A vacuum elbow that carries a light guide from an electron detector out of a microscope column and up to its photomultiplier.

- Datum: the flat face of the column's port; its axis is level.
- The axis runs out 25 mm, turns up by 50°, and ends 30 mm further at the detector tube.
- Port: a sealing ring of 31 mm mean diameter lies in its face; four M3 × 16 screws on 42 mm pass through 6 mm.
- Detector tube: flat flange, 52 mm across, with four M3 screws on 44 mm that reach 5 mm beyond it. It has no seal of its own.
- Inside: a 10 mm glass rod, mitred at the turn, with a 1.5 mm high-voltage wire beside it. The wire leaves through the detector tube's flange, 7 mm from the axis.
- Load: about 0.4 kg of tube and photomultiplier, and air pressure.
- 60 a year.

At 60 a year neither a casting pattern nor a welding jig pays, and a weld would be one more possible leak. The elbow is milled from a 6061 block on five axes, so both faces are cut true to each other.

Two 16 mm bores meet at the turn. The wire's outer edge lies furthest out at the detector tube, 7 + 0.75 = 7.75 mm from the axis, so it just clears the wall at 8 mm. Outside, a 30 mm round follows a 20 mm bend. The wall is 7 mm along the legs and still 4 mm at the outside of the turn.

The port flange is 50 × 6 mm and plain, since the port holds that ring. The upper one is 52 × 7 mm. It has a groove 3.9 × 2.3 mm at 31 mm for a 3 mm cord, and M3 threads outside the seal. Under the bend about 19 mm is free above the seats of the upper two port screws, just the length of an M3 × 16 with its head.

The part in FreeCAD (millimetres):

```python
"""Detector elbow. Turns the light guide up toward the photomultiplier. Z runs out from the port's face along its level axis, and Y points up."""

import FreeCAD as App
import Part
from FreeCAD import Vector
from math import cos, radians, sin, tan

HOME = App.Placement()
CLEARANCE = {3: 3.4}
UNDER_TIP = {3: 2}  # a tapped hole is so much deeper than its screw; here it just comes out at the back of the flange

# The groove for the cord of an FKM face seal: squeezed 23 to 24% to a metal stop.
CORD_WIDTH, CORD_DEPTH = 3.9, 2.3

STUB_D = 50
STUB_CIRCLE = 42
PORT_SEAL = 31
PORT_SCREW_M, PORT_SCREW_GRIP = 3, 6
ELBOW_REACH, ELBOW_TURN, ELBOW_RISE = 25, 50, 30
UPPER_SCREW_M, UPPER_SCREW_LENGTH, UPPER_SCREW_GRIP = 3, 10, 5
TUBE_D, BEND_RADIUS = 30, 20


def pos(x, y, z):
    return App.Placement(Vector(x, y, z), App.Rotation())


def circle_of(seat, d, count, z=0, start=45):
    angles = [radians(start + 360 * k / count) for k in range(count)]
    return [seat * pos(d / 2 * cos(a), d / 2 * sin(a), z) for a in angles]


def boss(d, span, place=HOME):
    """A cylinder at the place, over span along its z."""
    cylinder = Part.makeCylinder(d / 2, span[1] - span[0])
    cylinder.Placement = place * pos(0, 0, span[0])
    return cylinder


def seal_groove(d, seat):
    """A face groove of mean diameter d under the seat."""
    span = (-CORD_DEPTH, 0)
    return boss(d + CORD_WIDTH, span, seat).cut(boss(d - CORD_WIDTH, span, seat))


knee = App.Placement(Vector(0, 0, ELBOW_REACH), App.Rotation(Vector(1, 0, 0), -ELBOW_TURN))
tube = knee * pos(0, 0, ELBOW_RISE)

# The tube: two straights joined by a bend
setback = BEND_RADIUS * tan(radians(ELBOW_TURN / 2))
bend_start = Vector(0, 0, ELBOW_REACH - setback)
section = Part.Face(Part.Wire(Part.makeCircle(TUBE_D / 2, bend_start)))
bend = section.revolve(bend_start + Vector(0, BEND_RADIUS, 0), Vector(-1, 0, 0), ELBOW_TURN)

part = boss(STUB_D, (0, 6)).multiFuse([
    boss(TUBE_D, (6, ELBOW_REACH - setback)),
    bend,
    boss(TUBE_D, (setback, ELBOW_RISE - 7), knee),
    boss(STUB_D + 2, (-7, 0), tube),
]).removeSplitter()

part = part.cut(boss(16, (0, ELBOW_REACH + 4)))
part = part.cut(boss(16, (-ELBOW_RISE - 4, 0), tube))
part = part.cut(seal_groove(PORT_SEAL, tube))

# Clearance holes in the lower flange
for place in circle_of(HOME, STUB_CIRCLE, 4, PORT_SCREW_GRIP):
    part = part.cut(boss(CLEARANCE[PORT_SCREW_M], (-PORT_SCREW_GRIP - 0.1, 0.1), place))

# Tapped holes in the upper flange
for place in circle_of(tube, STUB_CIRCLE + 2, 4, UPPER_SCREW_GRIP):
    span = (-UPPER_SCREW_LENGTH - UNDER_TIP[UPPER_SCREW_M], -UPPER_SCREW_GRIP + 0.1)
    part = part.cut(boss(UPPER_SCREW_M, span, place))

result = part.removeSplitter()
Part.show(result)
```
